This chassis carries the inside of a 2.2 kg high-voltage bench supply (1,000 a year, dry rooms) and fits a cover 196 mm wide and 57.5 mm high inside. Measured from the centreline (x), the rear face (y) and its own underside (z), it meets a rear panel at y 1.5 with 6-32 screws at x ±91, z 28.75, up to 26 N each; a front at y 289.5 with M3-size screws at x ±91, z 13.75 and 43.75; M3 cover screws from below at x ±88.5, y 20 and 269; an M4 earth stud at (84, 110); and M3 board supports at (-79, 30), (40, 20), (-26, 99), (-79, 135), (53.5, 160), (-79, 246) and (53.5, 246). Cable mounts reach z 47.5 on its sides, and cooling air enters from below, outside the board (x -90 to 71, y 3 to 252), the output terminals (x -60 to -15) and the cover's flanges (beyond x ±83.5).

Sheet suits a part that is mostly floor and two walls: aluminium 5052-H32, 1.5 mm thick, laser cut and bent to a 1.5 mm inside radius. At 195 mm wide it leaves 0.5 mm a side in the cover. The walls are 49 mm high, enough for the cable mounts and the upper front screws.

Tabs turned in from the walls' ends take the panel and the front. A rear tab is 12 mm tall, so 26 N at 5.75 mm from the wall gives 26 x 5.75 / (12 x 1.5² / 6) = 33 MPa. The floor narrows to 186 mm at its ends, to stay clear of its own bends. The tab holes end less than 2 mm from a bend, so they are drilled after bending.

Board supports and cover nuts press into 4.2 mm holes, the stud into 4 mm. The metal stays bare for the earth contact. Air enters by 18 slots of 24 x 2 mm: twelve ahead of the board and six beside it, at x 77 and 81.5.

The model, in build123d:

```python
"""Tray."""

from build123d import *

CASE_H = 62.5
COVER_L = 300
COVER_T = 2.5
OVERHANG = 5.5
FOOT_H = 6
COVER_SCREWS = [(x, y) for x in (-88.5, 88.5) for y in (20, COVER_L - 2 * OVERHANG - 20)]  # the cover fits either way round
CASE_Z = FOOT_H - COVER_T + CASE_H / 2  # height of the case's middle
M3_CLEAR = 3.4
PANEL_T = 1.5
NO6_CLEAR = 3.9
SIDE_X = 91
BEZEL_DEEP = 14
FACE_Y = COVER_L - OVERHANG + BEZEL_DEEP
BOSS_DEEP = 19
BEZEL_SCREWS = [(x, y) for x in (-SIDE_X, SIDE_X) for y in (-15, 15)]
TRAY_W, TRAY_H, TRAY_T, TRAY_R = 195, 49, 1.5, 1.5
TAB_REACH, TAB_RELIEF = 12.5, 4
TRAY_REAR, TRAY_FRONT, TRAY_MID = PANEL_T, FACE_Y - BOSS_DEEP, CASE_Z - FOOT_H
REAR_TAB, FRONT_TAB = (TRAY_MID - 6, TRAY_MID + 6), (9, TRAY_H)  # lower and upper edge
FLOOR_W, FLOOR_ENDS = 186, (PANEL_T + 0.2, FACE_Y - BEZEL_DEEP - 0.2)
AIR_SLOT, AIR_PITCH = (24, 2), 4.5  # ahead of the board and beside it, under no terminal
AIR_SLOTS = [(AIR_PITCH * k, 272) for k in range(-1, 11)] + [(77 + AIR_PITCH * k, y) for k in range(2) for y in (80, 132, 160)]
CLINCH_M3, STUD_D = 4.2, 4  # holes for pressed-in fasteners
STUD_AT = (84, 110)
STANDOFFS = [(-79, 30), (40, 20), (-79, 135), (53.5, 160), (-79, 246), (53.5, 246), (-26, 99)]


def box_between(x0, x1, y0, y1):
    with BuildSketch(mode=Mode.PRIVATE) as box:
        with Locations(((x0 + x1) / 2, (y0 + y1) / 2)):
            Rectangle(abs(x1 - x0), abs(y1 - y0))
    return box.sketch


def floor_holes():
    with BuildSketch(mode=Mode.PRIVATE) as holes:
        with Locations(*STANDOFFS, *COVER_SCREWS):
            Circle(CLINCH_M3 / 2)
        with Locations(STUD_AT):
            Circle(STUD_D / 2)
        with Locations(*AIR_SLOTS):
            SlotOverall(*AIR_SLOT, rotation=90)
    return holes.sketch


half, outer = TRAY_W / 2, TRAY_R + TRAY_T
with BuildPart() as tray:
    with BuildSketch(Plane.XZ.offset(-TRAY_REAR - TAB_RELIEF)):  # floor and walls
        with Locations((0, TRAY_H)):
            RectangleRounded(TRAY_W, 2 * TRAY_H, outer)
            RectangleRounded(TRAY_W - 2 * TRAY_T, 2 * (TRAY_H - TRAY_T), TRAY_R, mode=Mode.SUBTRACT)
        add(box_between(-half, half, 0, TRAY_H), mode=Mode.INTERSECT)
    extrude(amount=TRAY_REAR + 2 * TAB_RELIEF - TRAY_FRONT)
    with BuildSketch():
        add(box_between(-FLOOR_W / 2, FLOOR_W / 2, *FLOOR_ENDS))
    extrude(amount=TRAY_T)
    for y, inward, (low, high) in ((TRAY_REAR, 1, REAR_TAB), (TRAY_FRONT, -1, FRONT_TAB)):  # tabs on the walls' ends
        with BuildSketch(Plane.XY.offset(low)):
            with Locations((0, y + inward * TAB_REACH)):
                RectangleRounded(TRAY_W, 2 * TAB_REACH, outer)
                RectangleRounded(TRAY_W - 2 * TRAY_T, 2 * (TAB_REACH - TRAY_T), TRAY_R, mode=Mode.SUBTRACT)
            add(box_between(half - TAB_REACH, half, y, y + inward * TAB_RELIEF), mode=Mode.INTERSECT)
            mirror(about=Plane.YZ)
        extrude(amount=high - low)
    extrude(floor_holes(), TRAY_T, dir=(0, 0, 1), mode=Mode.SUBTRACT)
    with Locations(*[Location((x, TRAY_REAR, TRAY_MID), (90, 0, 0)) for x in (-SIDE_X, SIDE_X)]):
        Cylinder(NO6_CLEAR / 2, 2 * TRAY_T, mode=Mode.SUBTRACT)
    with Locations(*[Location((x, TRAY_FRONT, TRAY_MID + y), (90, 0, 0)) for x, y in BEZEL_SCREWS]):
        Cylinder(M3_CLEAR / 2, 2 * TRAY_T, mode=Mode.SUBTRACT)

result = tray.part
```
